- Job: carries a cooling fan and its finger guard in the rear wall of an instrument, and lets both be taken out from behind, once the fan's lead has been freed inside the case.
- Datum: the fan's axis.
- Fan: 92 mm square, 88 mm bore, M4 screws on an 82.5 mm square. It sits inside the wall, the guard outside.
- Wall: 1 mm steel with a window 97 wide and 93 high, M3 nuts at (±54, ±35).
- Load: about 0.12 kg of fan and guard, running all day at 2,800 rpm.
- Air must not leak round the fan.
- Need: 600 a year.

The fan has to leave through a window larger than itself, so something must bridge the gap. A flat plate does that and needs no bends: 1 mm galvanised sheet, cut by laser.

At 120 by 100 it laps the window by 11.5 mm at each side, which gives room for the four screws, and by 3.5 mm above and below, which is enough to close the gap. The bore is 88 mm like the fan's, so the plate doesn't throttle it.

The fan's four screws go through guard, plate and fan together, in 4.5 mm holes. The plate's own 3.4 mm holes lie outside the fan's outline. Once the lead is free, a technician undoes four screws, and the whole set comes out in one hand.

CAD program (build123d, mm):

```python
"""Fan plate. Comes off from outside, with fan and guard on it."""

from build123d import *

RACK_X = -38.5
T = 1                                       # of sheet metal, where nothing else is said
FAN_AT = (RACK_X, 63)
FAN_HOLES = 82.5
FAN_BORE = 88
FAN_SCREWS = [(FAN_AT[0] + i * FAN_HOLES / 2, FAN_AT[1] + j * FAN_HOLES / 2) for i in (-1, 1) for j in (-1, 1)]
FAN_PLATE = (120, 100)
FAN_PLATE_SCREWS = [(FAN_AT[0] + i * 54, FAN_AT[1] + j * 35) for i in (-1, 1) for j in (-1, 1)]
CUT = Mode.SUBTRACT


def circles(points, d, mode=CUT):
    with Locations(*points):
        Circle(d / 2, mode=mode)


with BuildPart() as part:
    with BuildSketch():
        RectangleRounded(*FAN_PLATE, 3)
        Circle(FAN_BORE / 2, mode=CUT)
        for places, d in ((FAN_SCREWS, 4.5), (FAN_PLATE_SCREWS, 3.4)):
            circles([Vector(p) - Vector(FAN_AT) for p in places], d)
    extrude(amount=T)

result = part.part
```
